- Holds worm and spur gearing of a gate actuator, and its motor.
- Datum: open rear face, output axis; (across, up), mm.
- Front bushes: 14 outside at (0, 0), 10 at (-22.4, 26.9), 8 and 6.5 deep, 32.5 ahead.
- Gears: 51.3 across on the output, 37.6 on the other shaft.
- Worm: upright, 20.5 across, 22.5 ahead, at 3.5 across. Bearings 24 x 6 from height 47.5, taking 240 N both ways, and 15 x 5 from 12.4, floating.
- Motor: face at height 59, spigot 24, M4 screws 34.5 to each side of the worm.
- Lid: M3 screws at (38, 55.5), (-31, 55.5), (-33, -1.5), (35.5, 14), with 5.6 spigots.
- Handle legs, 5 thick, pass at (±23, 51).
- Housing: cradles of radius 28.9 and 28.5 round the output axis, 4.5 and 29.5 ahead; pillars at (±33, 13), 43.5 ahead, for 3.9 mm screws.
- Greased; 20,000 a year.

Two crossed axes must keep their distance under load, so the case is one rigid piece: A380, die-cast with side walls of 2.4 mm, a front wall of 3 mm and 1 degree of draft, and machined only at its seats and holes.

It opens to the rear, so both gear shafts go in from there. Their two front seats are bored in one set-up.

The worm enters from above through a 21 mm hole, just wide enough for its thread. Motor face, upper seat and lower seat are cut from that side in a second set-up, so they share an axis. The upper bearing rests on a shoulder, and the motor's spigot closes it in. A boss hangs from the top wall for it, and a step on the front wall carries the lower bearing.

That front wall bulges by 1.8 mm to clear the worm. The round belly lies in the housing's cradles, which centres the output, and two cast feet reach forward to the pillars.

The model, in build123d:

```python
"""Gear case. The model's x runs across, y up and z ahead, from the output axis at the open rear face.

Names in _X, _Y and _Z keep the actuator's axes instead: ahead from the post pivot, across and up.
"""

import math
from functools import cache
from build123d import *

DRAFT = 0.6  # degrees, where drafted() is given no other
LEAD_IN = 0.5  # at the mouths of seats
CASE_DRAFT = 1
HALF_WIDTH = 50
CLEAR = 4.3
MODULE = 1.25
PINION_TEETH, GEAR_TEETH, WHEEL_TEETH, WORM_D = 17, 39, 27, 18
LEAD_ANGLE = math.degrees(math.asin(MODULE / WORM_D))  # 4 degrees, under the friction angle: the worm holds the gate
WORM_LEAD = math.pi * MODULE / math.cos(math.radians(LEAD_ANGLE))
WHEEL_D = WHEEL_TEETH * WORM_LEAD / math.pi
MOTOR_X = 86
MOTOR_Y = 3.5
LAY_Y = MOTOR_Y - (WORM_D + WHEEL_D) / 2
LAY_Z = math.sqrt((MODULE * (PINION_TEETH + GEAR_TEETH) / 2) ** 2 - LAY_Y**2)
JOURNAL = 8
JOURNAL_L = 6.5
OUTPUT_JOURNAL = 12
UPPER_D = 24
UPPER_Z = 47.5
LOWER_D = 15
LOWER_FLOOR = 12
LOWER_LIP_D = 12.5
CASE_X = 63.5
CASE_DEPTH = 32.5
CASE_WALL = 3
CASE_TOP = 60
PAD_T = 6
CASE_GEAR_R, CASE_WHEEL_R, CASE_BOSS_R = 29, 22.6, 4.5
MOTOR_EAR = 34.5
LID_SCREWS = [(MOTOR_Y + MOTOR_EAR, 55.5), (MOTOR_Y - MOTOR_EAR, 55.5), (-33, -1.5), (35.5, 14)]
LID_SPIGOT, LID_SPIGOT_L, LID_THREAD, LID_THREAD_L = 5.6, 1.5, 3, 10
STEP_Z, STEP_HALF, STEP_T = 16.8, 9.5, 6  # the step that carries the worm's lower bearing
HANGER_Z, HANGER_R, WORM_WAY = 45.5, 14.8, 21  # the boss of its upper bearing, and the hole that it goes in by
BULGE_W, BULGE_H = 17, 1.8  # the case's front wall bulges round the worm
FOOT_X, FOOT_Y, FOOT_Z, FOOT_T, FOOT_W = 107, 33, 13, 4, 11
FOOT_SEAT, FOOT_SEAT_D = 3.7, 8
PAD_STOCK, MOTOR_THREAD_L = 1, 12
HANDLE_Y = 23
HANDLE_Z = 51
HANDLE_HOLE = 5.4
CASE_FLOOR = CASE_X + CASE_DEPTH
MOTOR_Z = CASE_TOP - PAD_STOCK
UP = (Align.CENTER, Align.CENTER, Align.MIN)
DOWN = (Align.CENTER, Align.CENTER, Align.MAX)


def tan(degrees):
    return math.tan(math.radians(degrees))


def polar(r, degrees):
    return r * math.cos(math.radians(degrees)), r * math.sin(math.radians(degrees))


def turned(*points):
    """A solid of revolution about z through (diameter, z) points."""
    with BuildPart() as solid:
        with BuildSketch(Plane.XZ):
            Polygon(*[(d / 2, z) for d, z in points], align=None)
        revolve(axis=Axis.Z)
    return solid.part


def drafted(d, z0, z1, draft=DRAFT):
    """A round pin or boss, d across at z0, that narrows toward z1."""
    return turned((0, z0), (d, z0), (d - 2 * abs(z1 - z0) * tan(draft), z1), (0, z1))


def belt(circles):
    """The outline of a band drawn anticlockwise round (x, y, radius) circles."""
    pairs = list(zip(circles, circles[1:] + circles[:1]))
    normals = [math.degrees(math.atan2(b[1] - a[1], b[0] - a[0]) - math.acos((a[2] - b[2]) / math.dist(a[:2], b[:2]))) for a, b in pairs]
    with BuildSketch() as outline:
        with BuildLine():
            for k, (a, b) in enumerate(pairs):
                CenterArc(a[:2], a[2], normals[k - 1], (normals[k] - normals[k - 1]) % 360)
                Line(Vector(a[:2]) + polar(a[2], normals[k]), Vector(b[:2]) + polar(b[2], normals[k]))
        make_face()
    return outline.sketch


def case_outline(inset=0):
    right_top, left_top, left_low, right_low = [(*at, CASE_BOSS_R - inset) for at in LID_SCREWS]
    return belt([right_top, left_top, (LAY_Y, LAY_Z, CASE_WHEEL_R - inset), left_low, (0, 0, CASE_GEAR_R - inset), right_low])


@cache
def case_room():
    """The hollow of the gear case; z = 0 is its open face."""
    with BuildPart() as room:
        with BuildSketch() as outline:
            add(case_outline(CASE_WALL - 0.6))
            with Locations((0, CASE_TOP - PAD_T + 0.6)):
                Rectangle(4 * HALF_WIDTH, 2 * PAD_T, align=(Align.CENTER, Align.MIN), mode=Mode.SUBTRACT)
            with Locations(*LID_SCREWS):
                Circle(CASE_BOSS_R - 0.5, mode=Mode.SUBTRACT)
            fillet([v for v in outline.vertices() if any(abs(math.dist((v.X, v.Y), at) - CASE_BOSS_R + 0.5) < 0.01 for at in LID_SCREWS)], 1.5)
        extrude(amount=CASE_DEPTH, taper=CASE_DRAFT)
        with BuildSketch(Plane.XY.offset(CASE_DEPTH)):
            with Locations((MOTOR_Y, STEP_Z - STEP_T - 0.3)):
                RectangleRounded(2 * STEP_HALF + 0.6, STEP_T + 0.6, 1.8, align=(Align.CENTER, Align.MIN))
        extrude(amount=CASE_FLOOR - MOTOR_X + STEP_HALF, dir=(0, 0, -1), taper=CASE_DRAFT, mode=Mode.SUBTRACT)
        with BuildPart(mode=Mode.SUBTRACT):  # the boss of the worm's upper bearing
            with BuildSketch(Plane.XY.offset(CASE_DEPTH)):
                with Locations((MOTOR_Y, HANGER_Z - 0.2)):
                    RectangleRounded(2 * HANGER_R, CASE_TOP - HANGER_Z, 2, align=(Align.CENTER, Align.MIN))
            extrude(amount=CASE_DEPTH, dir=(0, 0, -1), taper=CASE_DRAFT)
            with BuildSketch(Plane.XZ):
                add(belt([(MOTOR_Y, MOTOR_X - CASE_X, HANGER_R), (MOTOR_Y, CASE_DEPTH, HANGER_R + 1)]))
            extrude(amount=-CASE_TOP, mode=Mode.INTERSECT)
        with BuildSketch(Plane.XY.offset(CASE_DEPTH)):  # room for the worm's thread
            with Locations((MOTOR_Y, (STEP_Z + HANGER_Z) / 2)):
                RectangleRounded(BULGE_W - 2 * CASE_WALL + 1, HANGER_Z - STEP_Z - 1.2, 1.5)
        extrude(amount=BULGE_H - 0.6, taper=10)
    return room.part


def case_bushes():
    """Where the gear shafts pass: across, up, the bush's outside diameter and its length in the seat."""
    return [(0, 0, OUTPUT_JOURNAL + 2, 8), (LAY_Y, LAY_Z, JOURNAL + 2, JOURNAL_L)]


def worm_core():
    """The hole through the motor's pad as cast, which a slide forms."""
    with BuildPart() as core:
        with Locations(Plane((MOTOR_Y, 0, MOTOR_X - CASE_X), x_dir=(1, 0, 0), z_dir=(0, 1, 0))):
            add(turned((0, HANGER_Z - 1), (WORM_WAY - 1, HANGER_Z - 1), (WORM_WAY - 0.6, UPPER_Z + 0.4), (UPPER_D - 1.5, UPPER_Z + 0.4),
                       (UPPER_D - 0.5, MOTOR_Z - 0.75), (UPPER_D + 2 * LEAD_IN, MOTOR_Z), (UPPER_D + 1.2, CASE_TOP + 1), (0, CASE_TOP + 1)))
    return core.part


@cache
def case_casting():
    back = CASE_DEPTH + CASE_WALL
    with BuildPart() as case:
        extrude(case_outline(), back, taper=CASE_DRAFT)
        fillet(case.faces().sort_by(Axis.Z)[-1].edges(), 2.5)
        for y, z, d, length in case_bushes():
            with Locations((y, z)):
                add(drafted(d + 7, back - 1, CASE_DEPTH + length, 3))
        with BuildSketch(Plane.XY.offset(CASE_DEPTH)):
            with Locations((-FOOT_Y, FOOT_Z + FOOT_T / 2), (FOOT_Y, FOOT_Z + FOOT_T / 2)):
                RectangleRounded(FOOT_W + 0.6, FOOT_T + 2 * (FOOT_X - CASE_FLOOR) * tan(CASE_DRAFT), 1.2)
        extrude(amount=FOOT_X + FOOT_W / 2 - CASE_FLOOR, taper=CASE_DRAFT)
        with BuildSketch(Plane.XY.offset(CASE_DEPTH)):
            with Locations((MOTOR_Y, CASE_TOP - 0.6)):
                RectangleRounded(BULGE_W + 0.4, CASE_TOP - STEP_Z + 1, 2.5, align=(Align.CENTER, Align.MAX))
        extrude(amount=CASE_WALL + BULGE_H, taper=2)
        add(case_room(), mode=Mode.SUBTRACT)
        add(worm_core(), mode=Mode.SUBTRACT)
        for y, z, d, length in case_bushes():
            with Locations((y, z)):
                add(drafted(d - 0.6, CASE_DEPTH, CASE_DEPTH + length, 2), mode=Mode.SUBTRACT)
                add(drafted(d + 2 * LEAD_IN, CASE_DEPTH, CASE_DEPTH + 1, 45), mode=Mode.SUBTRACT)
        with Locations((-HANDLE_Y, HANDLE_Z), (HANDLE_Y, HANDLE_Z)):
            add(drafted(HANDLE_HOLE + 0.3, CASE_DEPTH, back, 3), mode=Mode.SUBTRACT)
        with Locations(*LID_SCREWS):
            add(drafted(LID_SPIGOT + 0.3, 0, LID_SPIGOT_L + 0.3, 3), mode=Mode.SUBTRACT)
    return case.part


motor, top = MOTOR_X - CASE_X, MOTOR_Z
with BuildPart() as case:
    add(case_casting())
    for y, z, d, length in case_bushes():
        with Locations((y, z, CASE_DEPTH)):
            Cylinder(d / 2, length, align=UP, mode=Mode.SUBTRACT)
    with Locations(*LID_SCREWS):
        Cylinder(LID_THREAD / 2, LID_THREAD_L, align=UP, mode=Mode.SUBTRACT)
    with Locations(Plane((MOTOR_Y, 0, motor), x_dir=(1, 0, 0), z_dir=(0, 1, 0))):
        with Locations((0, 0, top)):
            Box(4 * HALF_WIDTH, 4 * HALF_WIDTH, PAD_T, align=UP, mode=Mode.SUBTRACT)
            for d, low in ((UPPER_D, UPPER_Z), (WORM_WAY, HANGER_Z - 1), (LOWER_D, LOWER_FLOOR), (LOWER_LIP_D, STEP_Z - STEP_T - 1)):
                Cylinder(d / 2, top - low, align=DOWN, mode=Mode.SUBTRACT)
            with Locations((-MOTOR_EAR, 0), (MOTOR_EAR, 0)):
                Cylinder(2, MOTOR_THREAD_L, align=DOWN, mode=Mode.SUBTRACT)
    with Locations(Plane((0, FOOT_Z + FOOT_SEAT + 1, FOOT_X - CASE_X), x_dir=(1, 0, 0), z_dir=(0, 1, 0))):
        with Locations((-FOOT_Y, 0), (FOOT_Y, 0)):
            CounterBoreHole(CLEAR / 2, FOOT_SEAT_D / 2, 1, FOOT_T + 2)

result = case.part
```
